Two charging contacts have to hang at the robot's tail, insulated from the frame. Axes: x from the middle, y rearward, z from the floor.

Each contact is a brass plate, 30 × 40 × 2, centred at x ±30, z 205, with its back at y 197. Two M4 screws, 14 above and below its centre, clamp it to its cable lug through brass sleeves, 8 in diameter and 3 long, and brass washers behind them, 12 in diameter and 1 thick, so that no plastic lies in the 15 A joint. The dock presses each contact with 20 N, forwards.

Above is the steel chassis plate, underside at z 265, ending at y 185, with M4 threads at x ±23, y 160 and 178. The battery's rear face is at y 150; its plug reaches y 171 between x −66 and −26, up to z 249. The belly cover's rear wall is 3 thick and leans: its inner face is at y 201.5 at z 180, and at y 202.5 at z 230. It has a window of 32 × 42 before each contact. The cover's screw post, at x 0, y 169, rises to the chassis plate; it is 13.5 across there, and 17 at z 180. One per robot, 50 a year.

The part must insulate, and it combines plate, webs and feet in one shape. At 50 a year I sinter it in black PA12, without a tool.

The face is 100 × 50. Each contact lies in a pocket of its own, 0.4 larger all round and 3.5 deep, so the rim stands 1.5 proud of the brass. The screw heads rise 2.2, past the rim, so it takes the belly's wall in front to keep a flat metal object off them. The wall behind is 2.6 thick, with its rear face at y 194.4, and has 8.4 holes for the sleeves; the washers are wider, and keep the contact in its pocket. A wall of 3, as long as the sleeves, would leave nothing for sintering, which can make it 0.3 thicker: the screws would then clamp plastic, which creeps, and the 15 A joint would work loose. At 2.6 it comes out at 2.9 at most, so that the clamping force runs through metal only. The contact has up to 0.7 of play, and the dock presses it home.

A back panel and two 4 mm webs, at x ±12 to 16, rise to the chassis plate and pass beside the battery's plug. The belly's screw post stands between the webs, 4.5 clear of each. Two feet, 5 thick, take the four M4 screws.

The dock's 40 N acts 55 below the feet: 2.2 N m. The webs are about 40 deep there, so they see about 1 MPa. The rim's face at y 200.5 stays 1 off the belly cover at its lower edge, and 2 at its upper.

The model, in CadQuery:

```python
"""Contact holder. Hangs under the chassis plate, and holds each charging contact in a pocket of its own behind the belly's windows"""

import cadquery as cq

WALL = 3
PRINTED = 0.4
CLEAR = {3: 3.4, 4: 4.5, 5: 5.5, 6: 6.6, 8: 9}


def both(*points):
    """The points and their mirror images across x = 0."""
    return [(s * x, y) for x, y in points for s in (1, -1)]


PLATE_Z = 265
PLATE_Y = 185
HOLDER_SCREWS = both((23, 160), (23, 178))  # of the charging contacts' holder
CONTACT, CONTACT_X, CONTACT_Z, CONTACT_SCREWS = (30, 40, 2), 30, 205, [(0, 14), (0, -14)]
CONTACT_SLEEVE = (8, 4.3, WALL)
HOLDER_WALL = CONTACT_SLEEVE[2] - PRINTED  # thinner than the sleeves are long, so that the screws never clamp plastic
HOLDER, HOLDER_Y, HOLDER_RIM, HOLDER_WEB, HOLDER_FOOT = (100, 50), 197, 3.5, (12, 16), (30, 154, 5)  # its face; its webs, from and to in x; its feet's outer edge, front edge and thickness

FRONT = "XZ"  # sketches of (x, z); its normal is -y

(width, height), (inner, outer), (foot_x, foot_y, foot_t), back = HOLDER, HOLDER_WEB, HOLDER_FOOT, HOLDER_Y - HOLDER_WALL

holder = (
    cq.Workplane(FRONT, origin=(0, back, CONTACT_Z))
    .rect(width, height)
    .extrude(-HOLDER_WALL - HOLDER_RIM)
    .edges("|Y")
    .fillet(6)
)
tongue = cq.Workplane("XY", origin=(-outer, back, CONTACT_Z)).box(2 * outer, HOLDER_WALL, PLATE_Z - CONTACT_Z, centered=False)

web = (
    cq.Workplane("YZ")
    .workplane(offset=inner)
    .polyline([
        (back, CONTACT_Z - height / 2),
        (back, PLATE_Z),
        (foot_y, PLATE_Z),
        (foot_y, PLATE_Z - foot_t),
        (back - WALL, CONTACT_Z - height / 2),
    ])
    .close()
    .extrude(outer - inner)
)
foot = cq.Workplane("XY", origin=(inner, foot_y, PLATE_Z - foot_t)).box(foot_x - inner, PLATE_Y - foot_y, foot_t, centered=False)
side = web.union(foot)
holder = holder.union(tongue).union(side).union(side.mirror("YZ"))

seats = cq.Workplane(FRONT, origin=(0, HOLDER_Y, CONTACT_Z))
pockets = (
    seats.pushPoints(both((CONTACT_X, 0)))
    .rect(CONTACT[0] + 2 * PRINTED, CONTACT[1] + 2 * PRINTED)
    .extrude(-HOLDER_RIM)
    .edges("|Y")
    .fillet(3)
)
sleeve_holes = (
    seats.pushPoints(both(*[(CONTACT_X + x, z) for x, z in CONTACT_SCREWS]))
    .circle((CONTACT_SLEEVE[0] + PRINTED) / 2)
    .extrude(WALL)
)
screw_holes = (
    cq.Workplane("XY", origin=(0, 0, PLATE_Z))
    .pushPoints(HOLDER_SCREWS)
    .circle(CLEAR[4] / 2)
    .extrude(-foot_t)
)

result = holder.cut(pockets).cut(sleeve_holes).cut(screw_holes)
```
